This base carries a small bench grinder on four rubber feet. 3,000 a year.

Positions in mm from the front left corner of the machine's footprint, x right, y to the rear:
- Feet, 20 mm across, each held by an M5 screw from below: x 14 and 136, y 12 and 164.
- Upright frame, right face at x 98, M4 screws with nuts: x 85, y 23, 100 and 144. It sets the belt's line.
- Folded housing, M4 screws from below: x 32 and 78, y 80.5 and 167.3. Its rear flange ends at y 174.8.
- Folded end wall, M4 screws from below: x 10.5, y 99 and 149.
- Circuit board on self-clinching stand-offs for 4.2 mm holes: x 22 and 72, y 101 and 147.
- A hand may press down with 100 N at x 121, y 42.
- Grit and metal dust; dry room.

Everything stands on one flat face, so a plain plate does the job: 2.5 mm S235, laser cut and powder coated, with no folds and no tooling.

It measures 150 × 176 mm. That covers all four feet and ends 1.2 mm behind the housing's flange. The corners have an 11 mm radius.

The feet's screws go straight into M5 threads in the plate. Three turns are enough, since they only squeeze rubber, and four nuts are saved. The threads and the stand-offs' seats are masked from the powder, since the stand-offs must clinch into bare steel.

Hole sizes follow what each neighbour needs. The frame gets 4.5 mm for M4, to hold its place. The housing and end wall get 5.2 mm, because folding and powder shift their nuts.

For the 100 N, the right feet carry 100 × 107 / 122 = 88 N, 38 mm from the frame's face. If a strip 60 mm wide takes this, it sees 88 × 38 / 62.5 mm³ = 53 MPa, well below the yield of 235 MPa.

The part in OpenSCAD (millimetres):

```openscad
// Base. The feet's screws run straight into the plate: they only squeeze rubber.

$fn = 96;

PLATE = 2.5;
SHEET = 1.2;
M4_CLEAR = 4.5;
M4_WIDE = 5.2;
STANDOFF_HOLE = 4.2;
BASE_W = 150;
BASE_CORNER = 11;
BASE_D = 176; // rear edge
FOOT_X = 14;
FOOT_Y = 12;
FEET = [for (x = [FOOT_X, BASE_W - FOOT_X], y = [FOOT_Y, BASE_D - FOOT_Y]) [x, y]];
FRONT_Y = 72;
BACK_Y = 160;
FLANGE_HOLE = 8.5;
FLANGE_XS = [32, 78];
WALL_X = 2;
WALL_FOOT_Y = 124;
WALL_SCREW_PITCH = 50;
FLANGE_SCREWS = [for (y = [FRONT_Y, BACK_Y - SHEET], x = FLANGE_XS) [x, y + FLANGE_HOLE]];
WALL_SCREWS = [for (i = [-1, 1]) [WALL_X + FLANGE_HOLE, WALL_FOOT_Y + i * WALL_SCREW_PITCH / 2]];
FRAME_X = 95.5;
TAB_SCREW = 10.5;
TAB_YS = [23, 100, 144]; // the upright frame's screws, front to rear
TAB_SCREWS = [for (y = TAB_YS) [FRAME_X - TAB_SCREW, y]];
BOARD_W = 58;
BOARD_D = 54;
BOARD_INSET = 4;
BOARD_X = 47;
BOARD_Y = 124;
BOARD_HOLES = [for (i = [-1, 1], j = [-1, 1]) [i * (BOARD_W / 2 - BOARD_INSET), j * (BOARD_D / 2 - BOARD_INSET)]];
STANDOFFS = [for (p = BOARD_HOLES) [BOARD_X, BOARD_Y] + p];

module holes(places, d) {
    for (p = places)
        translate(p)
            circle(d = d);
}

module base() {
    translate([0, 0, -PLATE])
        linear_extrude(PLATE)
            difference() {
                offset(r = BASE_CORNER)
                    offset(delta = -BASE_CORNER)
                        square([BASE_W, BASE_D]);
                holes(FEET, 5);
                holes(TAB_SCREWS, M4_CLEAR);
                holes(concat(FLANGE_SCREWS, WALL_SCREWS), M4_WIDE);
                holes(STANDOFFS, STANDOFF_HOLE);
            }
}

base();
```
